A laser cutter's gantry runs on two long beams; this is the console-side one, 300 a year. Measure x back from its front end, y outboard and z up from its centre. It is 3155 mm long between welded end plates and stands on 88.9 mm square legs at x 44, 1285, 2526 and 3111. A 31.75 mm wide rail bar lies on top at y -29, levelled on jack screws, bedded in 1.5 mm of resin and held by eight M5 screws from x 70 to 2870. Five bed tubes, 50.8 mm square, are welded to the inner face. Chain trays hang outside on M6 screws at z -38, x 44, 594, 1144, 1838, 2388 and 2938. A 38 x 25 mm belt tube runs inside at y 12, with cables below it. Six cables leave outward at x 1575, in a flat row 36 mm wide above the tray's floor at z -24, others downward at x 2875, and one sensor lead upward at (2949, 39). The rolling load is 400 N; sag should stay under 0.05 mm.

The beam has to be track, cable duct and tray support at once, so a closed tube suits it. I choose S235 box section, 152.4 x 101.6 x 4.5 mm. The width sets rail and belt side by side, and the height leaves room for cables under the belt tube. Under 400 N midway between the legs 1241 mm apart it bends 0.02 mm.

It is sawn to length and drilled. The eight rail-bar holes are tapped M5 through a clamp-on jig after welding, so that distortion cannot shift them; the 4.5 mm wall gives over five threads. The tray holes are 9 mm, for M6 rivet nuts, because nobody can reach a nut inside. Cables leave through 50 mm ports, one in the outer wall and one in the floor, large enough for a rubber edge strip. A 12 mm hole in the top takes the sensor lead's grommet.

CAD program (CadQuery, mm):

```python
"""Far side beam, on the console side. Zero at the middle of its front end; x points forward, so the brief's distances back are negative here."""

import cadquery as cq

FAR = 1
RIVET_NUT = {5: (7, 9), 6: (9, 11)}
HALF_W = 850
FRAME_FRONT, FRAME_REAR = -225, -3380
FRAME_L = FRAME_FRONT - FRAME_REAR
TUBE_WALL = 4.5
TUBE_R = 6.5
BEAM_W, BEAM_H, BEAM_TOP = 152.4, 101.6, 617
BEAM_Y = HALF_W - BEAM_W / 2
BEAM_LOW = BEAM_TOP - BEAM_H
TRAY_PORT, HOSE_PORT_X, PORT_D = (-1800, 552), -3100, 50
TRAY_FRONT = 78
TRAY_REAR = -3510
TRAY_LOW = 540
TRAY_L = (TRAY_FRONT - TRAY_REAR) / 2  # two lengths a side, to suit the brake
TRAY_X = (TRAY_FRONT - TRAY_L / 2, TRAY_REAR + TRAY_L / 2)
TRAY_SCREWS = (-550, 0, 550)
TRAY_SCREW_DROP = 12
GANTRY_X, Y_RANGE = -1045, (-1910, 610)  # 2500 of work and 10 to each buffer
Y_RAIL_X = GANTRY_X + sum(Y_RANGE) / 2
Y_RAIL_Y = 745
SEAT_BOLTS = [(x, 0) for x in range(-1400, 1401, 400)]
Y_SENSOR_AT = (-3114, 813)
GROMMET_AT = (Y_SENSOR_AT[0] - 60, Y_SENSOR_AT[1])


def rounded_rect(width, height, radius):
    return cq.Sketch().rect(width, height).vertices().fillet(radius)


def box_tube(width, height, wall, radius, length):
    return (
        cq.Workplane("YZ")
        .placeSketch(rounded_rect(width, height, radius))
        .extrude(length)
        .copyWorkplane(cq.Workplane("YZ"))
        .placeSketch(rounded_rect(width - 2 * wall, height - 2 * wall, radius - wall))
        .cutBlind(length)
    )


side = FAR

z = BEAM_LOW + BEAM_H / 2
beam = box_tube(BEAM_W, BEAM_H, TUBE_WALL, TUBE_R, -FRAME_L)
beam = (
    beam.copyWorkplane(cq.Workplane("XZ"))
    .pushPoints([(x + dx - FRAME_FRONT, TRAY_LOW - TRAY_SCREW_DROP - z) for x in TRAY_X for dx in TRAY_SCREWS])
    .circle(RIVET_NUT[6][0] / 2)
    .cutBlind(-side * BEAM_W)
)
beam = (
    beam.copyWorkplane(cq.Workplane("XZ"))
    .pushPoints([(TRAY_PORT[0] - FRAME_FRONT, TRAY_PORT[1] - z)])
    .circle(PORT_D / 2)
    .cutBlind(-side * BEAM_W)
)
beam = (
    beam.copyWorkplane(cq.Workplane("XY"))
    .pushPoints([(HOSE_PORT_X - FRAME_FRONT, side * (Y_RAIL_Y - BEAM_Y))])
    .circle(PORT_D / 2)
    .cutBlind(-BEAM_H)
)
beam = (
    beam.copyWorkplane(cq.Workplane("XY"))
    .pushPoints([(Y_RAIL_X + x - FRAME_FRONT, side * (Y_RAIL_Y - BEAM_Y)) for x, _ in SEAT_BOLTS])
    .circle(5 / 2)
    .cutBlind(BEAM_H)
)
beam = (
    beam.copyWorkplane(cq.Workplane("XY"))
    .pushPoints([(GROMMET_AT[0] - FRAME_FRONT, GROMMET_AT[1] - BEAM_Y)])
    .circle(12 / 2)
    .cutBlind(BEAM_H)
)

result = beam
```
